Forearm of a left below-elbow prosthetic arm: holds limb, power kit and wrist. It hangs on above the elbow, which must bend freely. A sock draws the limb in.

Datum: hand's base; x toward fingers, y toward thumb, z out of palm. Angles run from y to z.

- Limb: per scan, ends at x −124.
- Collar: 45 mm diameter, x −24 to −9.5. Five M2.5 countersunk screws at x −15.3, 72° apart from 54°; 2 mm drain at x −18.8, 306°.
- Pack: 67 × 40 × 22, centre (−85, 1, −14.2), front raised 7°. Hub, 58 × 20 × 10, on its palm side.
- Hatch behind the pack: 78.5 × 39 at the pack's middle plane, its middle 3.2 ahead of the pack's, flaring 30° outward from there. Two M2.5 screws, 38.5 behind and 45 ahead of the pack's centre, in inserts 3.5 × 4.
- Panel frame: 52 × 22 under a rim of 53.4 × 23.4, centre (−71.5, −23.9, 17.3), facing 144°, front sunk 6°.
- Electrodes: 27 × 18 × 10, faces at (−152, −21.2, 2.2) and (−152, 30.8, 2.7).

Loads: 200 N pull, 5 N m twist. Sweat. 50 yearly, each different.

No two forearms are alike, so a mould or last would serve once. Fused PA12 powder follows each scan directly and makes shell and socket in one piece. Loose powder runs out at the wrist.

The wall round the power room is 2.3 mm, and 2 mm toward the socket. Printed cups locate pack and hub, which go in through the hatch opening. A tube of 16.5 mm bore with a 1.3 mm wall leads the sock from the socket's end to the outside, and keeps it apart from the power kit.

Two wings grip above the elbow, and a window behind frees its point. The trimmed edges are rounded to 1.5 mm where they meet skin. The tube's two mouths are rounded to 1.5 mm too: a sharp edge in the socket's end would lie against the tip of the limb, and both that edge and the one outside, over which the sock is pulled, would chafe the sock. The inner mouth lies beside the crown of the socket's end, so that its whole edge runs on one smooth face and can be rounded.

The collar's bore is 45.15 mm. Its five screws share the pull at 40 N each. The electrode pockets let the faces stand 0.8 mm proud of the socket wall, and each has a duct for its lead.

CAD program (build123d, mm):

```python
"""Forearm. Shell, socket and pull-in tube in one print. The wings grip above the elbow, and the window behind frees its point."""

import math
from bisect import bisect
from functools import cache
from itertools import accumulate
from build123d import *

X = Vector(1, 0, 0)
Y = Vector(0, 1, 0)
Z = Vector(0, 0, 1)
THROUGH = 100
GAP = 0.05
COLLAR_D = 45
COLLAR_END = -24
CARRIER_X = -18
COLLAR_SCREW_X = -15.3
COLLAR_SCREW_R = 24.9
COLLAR_SCREW_D = 2.5
COLLAR_SCREWS = [54 + 72 * k for k in range(5)]
DRAIN_D, DRAIN_X, DRAIN_TURN = 2, CARRIER_X - 0.8, 306  # lets condensate out at the wrist when the arm hangs
SHELL_END, FOREARM_WALL, ROOM_END = -9.5, 2.3, -150
FOREARM = ((-264, -3, 46, 3, 60, 2.4, 30), (-246, -10, 52, -6, 68, 2.5, 29), (-226, -11, 56, -16, 68, 2.5, 24), (-206, -17, 58, -26, 59, 2.4, 16),
           (-186, -29, 54, -34, 48, 2.2, 8), (-165, -37, 49, -38, 42, 2.1, 2), (-140, -39, 45, -38, 38, 2.1, 0), (-120, -36, 41, -37, 36, 2.1, 0),
           (-100, -32.5, 37, -35, 33, 2.1, 0), (-73, -29.5, 32.5, -32, 30, 2.1, 0), (-47, -27, 29, -28.5, 27.5, 2.1, 0), (-28, -25.5, 26.5, -26, 26, 2, 0),
           (SHELL_END, -25, 25, -25, 25, 2, 0))
SOCKET = ((-266, 3, 40, 9, 54, 2.4, 30), (-246, -5, 47, -1, 63, 2.5, 29), (-226, -6.5, 51.5, -11, 63, 2.5, 24), (-206, -12, 53.5, -21, 54, 2.4, 16),
          (-186, -21, 49, -29, 43, 2.2, 8), (-167, -22, 34.6, -29, 35, 2.3, 3), (-124, -22, 29.7, -25, 28, 2.3, 2))
SOCKET_END = (14, "dome")
BRIM_AXIS, BRIM_ROUND, ROLL_D, ROLL_PROUD = (20, 18), 1.5, 3.6, 0.8  # trim lines are (angle about this axis, x)
TRIM = ((52, -169), (94, -171), (120, -178), (131, -188), (128, -202), (119, -213), (114, -224), (118, -236), (140, -246), (185, -252), (235, -256), (268, -255),
        (297, -251), (320, -248), (345, -242), (10, -231), (20, -218), (14, -203), (6, -189), (6, -178), (22, -171.5))
ROLL = ((172, -247), (156, -245.8), (141, -243.4), (129, -239.6), (121.5, -234.5), (117.5, -224), (122, -214), (131, -203), (134, -195),
        (134, -187.5), (130, -180.5), (121, -175.5), (97, -169), (59, -166.5), (21, -169), (7, -173), (0, -180), (1, -188), (5, -196), (10, -204), (13.5, -212))
ELBOW_WINDOW = ((270, -184), (297, -191), (310, -205), (317, -219), (313, -230), (294, -236), (270, -237), (243, -238), (221, -232), (213, -215), (220, -196), (242, -186))
PULL_WAY, PULL_D, PULL_WALL, PULL_BEND = ((-58, 24, 32), (-76, 13, 14), (-136, 12, 13)), 16.5, 1.3, 13  # pull-in tube to the socket, which it meets beside the dome's crown and seam
PANEL_AT, PANEL_ANGLE, PANEL_SLOPE = (-71.5, -23.9, 17.3), 144, 6
PANEL_L = 50
PANEL_W = 20
PANEL_T = 7
FRAME_WALL = 1
FRAME_RIM = 1.7
FRAME_LIP = 1
CELL_L, CELL_W, CELL_H, CELL_R, PACK_AT, PACK_TILT = 67, 20, 22, 9, (-85, 1, -14.2), -7
FOAM_FITTED = 1.4
PRINT_GAP = 0.3
HUB_L, HUB_W, HUB_H = 58, 20, 10
HUB_AT = (-2, -8.5, (CELL_H + HUB_H) / 2 + FOAM_FITTED)  # on the pack
HATCH_X, HATCH_L, HATCH_W, HATCH_R, HATCH_LEDGE, HATCH_NECK = 3.2, 78.5, 39, 4, 1.5, (41, 26)  # in the back of the forearm, under the pack
HATCH_SCREWS = ((-38.5, 0, -18), (45, 0, -18.3))
INSERT_D = 3.5
INSERT_L = 4
INSERT_BOSS_D = 7.6
HATCH_FLARE = 30
CUP_L, CUP_Y, CUP_WALL = 5, 16.5, 2
ELECTRODE_L, ELECTRODE_W, ELECTRODE_T, ELECTRODE_R, ELECTRODE_FOAM_T = 27, 18, 10, 3, 3
WIPER_GAP = 2
WIPER_Z = (1, 4)
POCKET_WALL = 1.6
DUCT_W = 8
DUCT_Z = (5.2, 10.2)
DUCT_L = 7
ELECTRODES = (((-152, -21.2, 2.2), -90), ((-152, 30.8, 2.7), 81))  # middle of the face, 0.8 proud of the wall, and the way its back points


def cross_section(x, y0, y1, z0, z1, n, mid):
    """The outline across X at x: y0 to y1 wide at height mid, z0 to z1 high. n: 2 an ellipse, 3 full, 6 nearly square."""
    y, half, halves = (y0 + y1) / 2, (y1 - y0) / 2, []
    turns = [k * math.pi / 400 for k in range(401)]
    rise = [math.sin(t) ** (2 / n) if 0 < k < 400 else 0 for k, t in enumerate(turns)]
    for high in (z1 - mid, z0 - mid):
        fine = [Vector(x, y + half * math.copysign(abs(math.cos(t)) ** (2 / n), math.cos(t)), mid + high * r) for t, r in zip(turns, rise)]
        run = [0, *accumulate((b - a).length for a, b in zip(fine, fine[1:]))]
        spots = [(bisect(run, s := run[-1] * k / 12) - 1, s) for k in range(1, 12)]
        points = [fine[0], *(fine[i] + (fine[i + 1] - fine[i]) * ((s - run[i]) / (run[i + 1] - run[i])) for i, s in spots), fine[-1]]
        ways = [Z * math.copysign(run[-1] / 12, way * high) for way in (1, -1)]
        halves.append(Edge.make_spline(points, ways, parameters=list(range(13)), scale=False))
    return Wire(halves)


def rounded(row, depth, how):
    """Rows that close an end over depth: a "dome", a "nose" that runs on from a taper, or a barrel about "y"."""
    x, y0, y1, z0, z1, n, mid = row
    y, arc, out = (y0 + y1) / 2, 0.9 if how == "nose" else 1, []
    for f in (0.12, 0.2, 0.3, 0.4, 0.5, 0.6, 0.7, 0.8, 0.87, 0.93, 0.97, 0.99, 1):
        wide, along = 1 if how == "y" else f, (1 - math.sqrt(1 - (arc * f) ** 2)) / (1 - math.sqrt(1 - arc ** 2))
        out.append((x + depth * along, y + (y0 - y) * wide, y + (y1 - y) * wide, mid + (z0 - mid) * f, mid + (z1 - mid) * f, n, mid))
    return out


def even(rows, count):
    """Rows at even steps, on curves that pass through the given ones and never overshoot them."""
    steps = [math.hypot(b[0] - a[0], max(abs(v - u) for u, v in zip(a[1:5], b[1:5]))) for a, b in zip(rows, rows[1:])]
    rates = [[(v - u) / h for u, v in zip(a, b)] for a, b, h in zip(rows, rows[1:], steps)]
    slopes = [rates[0], *([2 * p * q / (p + q) if p * q > 0 else 0 for p, q in zip(a, b)] for a, b in zip(rates, rates[1:])), rates[-1]]
    out = []
    for i in range(count):
        s, k = i * sum(steps) / (count - 1), 0
        while k < len(steps) - 1 and s > steps[k]:
            s, k = s - steps[k], k + 1
        t, h = s / steps[k], steps[k]
        out.append([(1 + 2 * t) * (1 - t) ** 2 * a + t * (1 - t) ** 2 * h * p + t * t * (3 - 2 * t) * b + t * t * (t - 1) * h * q
                    for a, b, p, q in zip(rows[k], rows[k + 1], slopes[k], slopes[k + 1])])
    return out


@cache
def body(rows, depth=0, start=None, end=None, sections=22):
    """A smooth solid along X through rows, its face sunk by depth (raised, if negative). start, end: (length, how) rounds that end."""
    rows = [(*r[:6], r[6] if len(r) > 6 else (r[3] + r[4]) / 2) for r in rows]
    near = [(rows[max(k - 1, 0)], rows[min(k + 1, len(rows) - 1)]) for k in range(len(rows))]
    rows = [(r[0], *(r[i] + depth * math.hypot(1, (b[i] - a[i]) / (b[0] - a[0])) * (1 if i % 2 else -1) for i in range(1, 5)), *r[5:]) for r, (a, b) in zip(rows, near)]
    for way, how in ((1, start), (-1, end)):
        first, *rest = rows[::way]
        first = (first[0] + way * depth, *first[1:])
        rows = ((rounded(first, way * (how[0] - depth), how[1]) if how else [first]) + rest)[::way]
    return Solid.make_loft([cross_section(*r) for r in even(rows, sections)])


def polar(radius, angle):
    return Vector(radius * math.cos(math.radians(angle)), radius * math.sin(math.radians(angle)))


def round_arm(angle):
    """The way out from the arm's axis, from the thumb side toward the palm side."""
    return Y.rotate(Axis.X, angle)


def stand(at, z, x=None):
    """The place of a piece whose own z axis points along z."""
    return Location(Plane(origin=at, x_dir=x, z_dir=z))


def belt(*circles):
    """The face inside a belt laid anticlockwise round circles (x, y, radius)."""
    runs = []
    for (x0, y0, r0), (x1, y1, r1) in zip(circles, circles[1:] + circles[:1]):
        out = math.degrees(math.atan2(y1 - y0, x1 - x0) - math.acos((r0 - r1) / math.hypot(x1 - x0, y1 - y0)))
        runs.append((Vector(x0, y0) + polar(r0, out), Vector(x1, y1) + polar(r1, out)))
    rim = []
    for (a, b), (c, _) in zip(runs, runs[1:] + runs[:1]):
        rim += [Edge.make_line(a, b)] + ([Edge.make_tangent_arc(b, b - a, c)] if (c - b).length > 1e-6 else [])
    return Face(Wire(rim))


def block(x=(-THROUGH, 2 * THROUGH), y=(-THROUGH, THROUGH), z=(-THROUGH, THROUGH)):
    return Solid.make_box(x[1] - x[0], y[1] - y[0], z[1] - z[0], Plane((x[0], y[0], z[0])))


def rod(d, at, along, length):
    return Solid.make_cylinder(d / 2, length, Plane(origin=at, z_dir=along))


def countersink(head, at, out):
    """The room for a 90 degree head whose face lies at that point, and the way to it."""
    return [Solid.make_cone(head / 2, 0.5, head / 2 - 0.5, Plane(origin=at, z_dir=-out)), rod(head, at, out, 9)]


PANEL = stand(PANEL_AT, round_arm(PANEL_ANGLE), X) * Rot(Y=PANEL_SLOPE)
PACK = Pos(PACK_AT) * Rot(Y=PACK_TILT)
ELECTRODE_PLACES = [stand(at, polar(1, way), polar(1, way - math.copysign(90, way))) for at, way in ELECTRODES]


def socket_body(depth=0):
    return body(SOCKET, depth, end=SOCKET_END, sections=34)


def trim_face(line):
    """The band, square to the brim's axis, along which the wall is trimmed."""
    rims = [Edge.make_spline([Vector(x, *BRIM_AXIS) + round_arm(angle) * radius for angle, x in line], periodic=True, parameters=list(range(len(line) + 1))) for radius in (8, 75)]
    return Face.make_surface_from_curves(*rims)


def brim_roll():
    """The bead round the ulnar wing and along the front of the brim. Its ends sink into the wall."""
    skin, points = body(FOREARM), []
    for k, (angle, x) in enumerate(ROLL):
        out = Axis((x, *BRIM_AXIS), round_arm(angle))
        at, normal = max(skin.find_intersection_points(out), key=lambda hit: hit[0].dot(out.direction))
        points.append(at - normal * (ROLL_D / 2 - (ROLL_PROUD if 0 < k < len(ROLL) - 1 else -0.4)))
    line = Edge.make_spline(points)
    with BuildPart() as roll:
        with BuildSketch(Plane(origin=line @ 0, z_dir=line % 0)):
            Circle(ROLL_D / 2)
        sweep(path=line)
    return roll.part


def pull_tube(d):
    with BuildPart() as tube:
        with BuildLine() as way:
            FilletPolyline(*PULL_WAY, radius=PULL_BEND)
        with BuildSketch(Plane(origin=PULL_WAY[0], z_dir=Vector(PULL_WAY[1]) - Vector(PULL_WAY[0]))):
            Circle(d / 2)
        sweep(path=way.wire())
    return tube.part


def rounded_slab(length, width, radius, z0, z1):
    with BuildPart() as slab:
        with BuildSketch(Plane.XY.offset(z0)):
            RectangleRounded(length, width, radius)
        extrude(amount=z1 - z0)
    return slab.part


def hatch_zone(more=0):
    """It widens outward, so that it cuts the wall nearly square."""
    with BuildPart() as zone:
        with BuildSketch():
            with Locations((HATCH_X, 0)):
                RectangleRounded(HATCH_L + 2 * more, HATCH_W + 2 * more, HATCH_R + more)
        extrude(amount=-25, taper=-HATCH_FLARE)
    return PACK * zone.part


def round_electrode(more, z0, z1):
    return rounded_slab(ELECTRODE_L + 2 * more, ELECTRODE_W + 2 * more, ELECTRODE_R + more, z0, z1)


def lead_duct(start, stop, wall=0):
    """start, stop: from the end of the electrode."""
    return block((ELECTRODE_L / 2 + start, ELECTRODE_L / 2 + stop), (-DUCT_W / 2 - wall, DUCT_W / 2 + wall), (DUCT_Z[0] - wall, 25 if wall else DUCT_Z[1]))


def pack_cups():
    """Four for the corners of the pack; for the hub, a cup at its tail and a rib that hooks over its front."""
    half, top = CELL_L / 2, HUB_H / 2
    with BuildPart() as cups:
        for x in ((half - CUP_L, half + CUP_WALL), (-half - CUP_WALL, CUP_L - half)):
            add([block(x, y, (-4, CELL_H / 2 - 0.5)) for y in ((-50, -CUP_Y), (CUP_Y, 50))])
        with Locations(HUB_AT):
            add(block((-HUB_L / 2 - CUP_WALL, CUP_L - HUB_L / 2), (-HUB_W / 2 - CUP_WALL, HUB_W / 2 + CUP_WALL), (-top - FOAM_FITTED, top + CUP_WALL)))
            add(block((-HUB_L / 2 - CUP_WALL, HUB_L / 2 + CUP_WALL), (-CUP_WALL / 2, CUP_WALL / 2), (top - 1.5, 40)))
            add(block((HUB_PANEL_SOCKET[0] - 10, HUB_PANEL_SOCKET[0] + 4), z=(0, 40)), mode=Mode.SUBTRACT)  # way of the panel's lead
    return cups.part


def pack_way():
    """The room in which hub and pack go in from the hatch."""
    outer, centre = CELL_W + 2 * PRINT_GAP, (CELL_W - CELL_R, CELL_H / 2 - CELL_R)
    with BuildPart() as room:
        with BuildSketch(Plane.YZ):
            add(belt((-outer, -30, 0), (outer, -30, 0), (*centre, CELL_R), (-centre[0], centre[1], CELL_R)))
        extrude(amount=CELL_L / 2 + PRINT_GAP, both=True)
        add(block((0, HATCH_NECK[0]), (-HATCH_NECK[1] / 2, HATCH_NECK[1] / 2), (-30, 0)))
        with Locations(Vector(HUB_AT) + Z * HUB_H / 2):
            Box(HUB_L + 2 * PRINT_GAP, HUB_W + 2 * PRINT_GAP, 2 * HUB_H, align=(Align.CENTER, Align.CENTER, Align.MAX))
    return room.part


HUB_PANEL_SOCKET = (18, 2, HUB_H / 2)

with BuildPart() as room:  # for the power kit, between socket and wrist
    add(body(FOREARM, FOREARM_WALL))
    add(block(x=(ROOM_END, COLLAR_END - 3)), mode=Mode.INTERSECT)
    add(socket_body(-2), mode=Mode.SUBTRACT)
    add(pull_tube(PULL_D + 2 * PULL_WALL), mode=Mode.SUBTRACT)
    add([place * wall for place in ELECTRODE_PLACES for wall in (round_electrode(WIPER_GAP + POCKET_WALL, -5, 25), lead_duct(0, DUCT_L, POCKET_WALL))], mode=Mode.SUBTRACT)
    add(hatch_zone(HATCH_LEDGE).cut(body(FOREARM, FOREARM_WALL + HATCH_LEDGE)), mode=Mode.SUBTRACT)
    add([PACK * rod(INSERT_BOSS_D, at, Z, FOREARM_WALL + INSERT_L + 1) for at in HATCH_SCREWS], mode=Mode.SUBTRACT)
    add(PACK * pack_cups(), mode=Mode.SUBTRACT)
with BuildPart() as piece:
    add(body(FOREARM))
    add(socket_body(), mode=Mode.SUBTRACT)
    for band in map(trim_face, (TRIM, ELBOW_WINDOW)):
        split(bisect_by=band, keep=Keep.BOTH)
        add(piece.solids().sort_by(SortBy.VOLUME)[-1], mode=Mode.REPLACE)
        fillet([edge for edge in piece.edges() if edge.length > 12 and band.distance_to(edge @ 0.5) < 0.01], BRIM_ROUND)
    bore = pull_tube(PULL_D)
    add(bore, mode=Mode.SUBTRACT)
    fillet([edge for edge in piece.faces().filter_by(GeomType.BSPLINE).edges() if bore.distance_to(edge @ 0.5) < 0.01], BRIM_ROUND)  # its mouths, for limb and sock
    add(brim_roll())
    add(room.part, mode=Mode.SUBTRACT)
    add(hatch_zone().cut(body(FOREARM, FOREARM_WALL)), mode=Mode.SUBTRACT)
    add(PACK * pack_way(), mode=Mode.SUBTRACT)
    add([PACK * rod(INSERT_D, at, Z, 2 * INSERT_L) for at in HATCH_SCREWS], mode=Mode.SUBTRACT)
    add(rod(COLLAR_D + 0.15, (COLLAR_END - 4, 0, 0), X, 20), mode=Mode.SUBTRACT)
    add(PANEL * rounded_slab(PANEL_L + 2 * FRAME_WALL + 0.3, PANEL_W + 2 * FRAME_WALL + 0.3, 3, -FRAME_LIP - PANEL_T - 1, 5), mode=Mode.SUBTRACT)
    add(PANEL * rounded_slab(PANEL_L + 2 * FRAME_RIM + 0.3, PANEL_W + 2 * FRAME_RIM + 0.3, 3, 0, 5), mode=Mode.SUBTRACT)
    for place in ELECTRODE_PLACES:
        add(place * rounded_slab(ELECTRODE_L + 0.8, ELECTRODE_W + 0.8, ELECTRODE_R, -5, ELECTRODE_T + ELECTRODE_FOAM_T), mode=Mode.SUBTRACT)
        add([place * round_electrode(WIPER_GAP, -5, WIPER_Z[1]), place * lead_duct(0, DUCT_L + 1)], mode=Mode.SUBTRACT)
    add(rod(DRAIN_D, X * DRAIN_X, round_arm(DRAIN_TURN), 30), mode=Mode.SUBTRACT)
    for angle in COLLAR_SCREWS:
        out, at = round_arm(angle), X * COLLAR_SCREW_X
        add([rod(COLLAR_SCREW_D + 0.4, at, out, 30), *countersink(2.24 * COLLAR_SCREW_D + GAP, at + out * COLLAR_SCREW_R, out)], mode=Mode.SUBTRACT)

result = piece.part
```
